Design the core of a quick-change vacuum nozzle. Heights count from the shoulder that seats on the holder; up is into the holder.

- Socket 6.5 mm across; the series calls for a shank 8 mm long with a 5 mm groove.
- Three 2.5 mm steel balls at 5 mm height, centres 4.1 mm from the axis, pressed in with 1.5 N each and free to move out by 0.4 mm. They must draw the shoulder home, yet release below 10 N.
- A slider, 2.994 mm across, moves up 2.5 mm; its top rests at 4.5 mm. Overtravel must not load its key.
- That key is an M2 screw from the side at -2.3 mm: head 3.7 mm across, underside 4.2 mm from the axis.
- A plastic collar is moulded on below -4.6 mm. A spring, 4 mm outside, pushes up at -7.9 mm.
- No air may leak past shank or slider. 5,000 a year.

Balls roll over this part at every nozzle change and a slider runs inside it, so it is turned from 420 stainless, hardened, and ground on shank and guide. The guide opens at the foot, away from the shank, so this takes two holdings: shank and shoulder are ground first, then a collet grips the shank, with the shoulder against its face, while the guide is ground.

The groove's upper flank stands at 30° to the axis. The balls press on it and draw the shoulder up with 3 × 1.5 × tan 30° = 2.6 N without friction, and can still climb out. The nose has the same angle, and the land between them is only 0.35 mm long, so it doesn't wedge askew.

The shank is 6.485 mm across. With 0.015 mm of play and grease it seals along its lower land.

The 3 mm guide is blind. Its floor at 7 mm stops the slider after 2.5 mm, and a 1.8 mm hole passes the air. A 3.9 mm side pocket seats the key screw.

The lower spigot is 6.4 mm across, with a 5.6 mm groove that anchors the collar.

The model, in OpenSCAD:

```openscad
// Nozzle base.

$fn = 96;
eps = 0.01;

LEAD_IN = 0.3;
SOCKET_D = 6.5;
ENTRY_L = 1;  // lead-in of the socket's mouth and of the shank's step
ENTRY_ANGLE = 15;
ENTRY = ENTRY_L * tan(ENTRY_ANGLE);
LOCK_H = 5;
BALL_D = 2.5;
BALL_AT = 4.1;
BASE_D = 10;
BASE_H = 4.6;
SHANK_H = 8;
GROOVE_D = 5;
GROOVE_FROM = 4;
HEAD_ANGLE = 30;  // flank and nose lie at this angle to the axis, and don't lock when dry
HEAD_LAND = 0.35;  // too short to wedge askew
SEALING_PLAY = 0.015;
SHANK_D = SOCKET_D - SEALING_PLAY;
HEAD_SLOPE = tan(HEAD_ANGLE);
GROOVE_TO = LOCK_H + BALL_D / 2 / sin(HEAD_ANGLE) - (BALL_AT - GROOVE_D / 2) / HEAD_SLOPE;  // the balls bear on the flank that starts here
HEAD_LAND_FROM = GROOVE_TO + (SHANK_D - GROOVE_D) / 2 / HEAD_SLOPE;
HEAD_TOP_D = SHANK_D - 2 * (SHANK_H - HEAD_LAND_FROM - HEAD_LAND) * HEAD_SLOPE;
BASE_SPIGOT_D = 6.4;
BASE_SPIGOT_H = 3.3;
GUIDE_D = 3;
GUIDE_MOUTH = 0.15;
ANCHOR_D = 5.6;
ANCHOR_W = 1.2;
KEY_DROP = 2.3;
KEY_POCKET_D = 3.9;
KEY_SEAT_AT = 4.2;
KEY_MOUTH_D = 2.4;
KEY_MOUTH_H = 0.5;
KEY_D = 2;
TIP_TRAVEL = 2.5;
SLIDER_TOP = 4.5;
GUIDE_TOP = SLIDER_TOP + TIP_TRAVEL;  // the guide's floor stops the slider, and takes the host's overtravel
SLIDER_TOP_BORE = 1.8;

// The base's spigot, which hangs from the height top, from its foot upward.
function spigot_corners(top) =
    let (spigot = BASE_SPIGOT_D / 2, anchor = ANCHOR_D / 2, foot = top - BASE_SPIGOT_H)
    [
        [spigot - LEAD_IN, foot],
        [spigot, foot + LEAD_IN],
        [spigot, top - ANCHOR_W],
        [anchor, top - ANCHOR_W],
        [anchor, top]
    ];

r = BASE_D / 2;
shank = SHANK_D / 2;
groove = GROOVE_D / 2;
bore = GUIDE_D / 2;
foot = -BASE_H - BASE_SPIGOT_H;

module body() {
    rotate_extrude()
        polygon(concat(
            [[bore, foot + GUIDE_MOUTH], [bore + GUIDE_MOUTH, foot]],
            spigot_corners(-BASE_H),
            [
                [r, -BASE_H],
                [r, 0],
                [shank, 0],
                [shank, GROOVE_FROM - ENTRY_L],
                [shank - ENTRY, GROOVE_FROM],
                [groove, GROOVE_FROM],
                [groove, GROOVE_TO],
                [shank, HEAD_LAND_FROM],
                [shank, HEAD_LAND_FROM + HEAD_LAND],
                [HEAD_TOP_D / 2, SHANK_H],
                [SLIDER_TOP_BORE / 2, SHANK_H],
                [SLIDER_TOP_BORE / 2, GUIDE_TOP],
                [bore, GUIDE_TOP]
            ]
        ));
}

// A radial hole that runs from the distance from to the outside.
module key_hole(d, from) {
    translate([from, 0, -KEY_DROP])
        rotate([0, 90, 0])
            cylinder(d = d, h = r - from + eps);
}

difference() {
    body();
    key_hole(KEY_POCKET_D, KEY_SEAT_AT);
    key_hole(KEY_MOUTH_D, KEY_SEAT_AT - KEY_MOUTH_H);
    key_hole(KEY_D, 0);
}
```
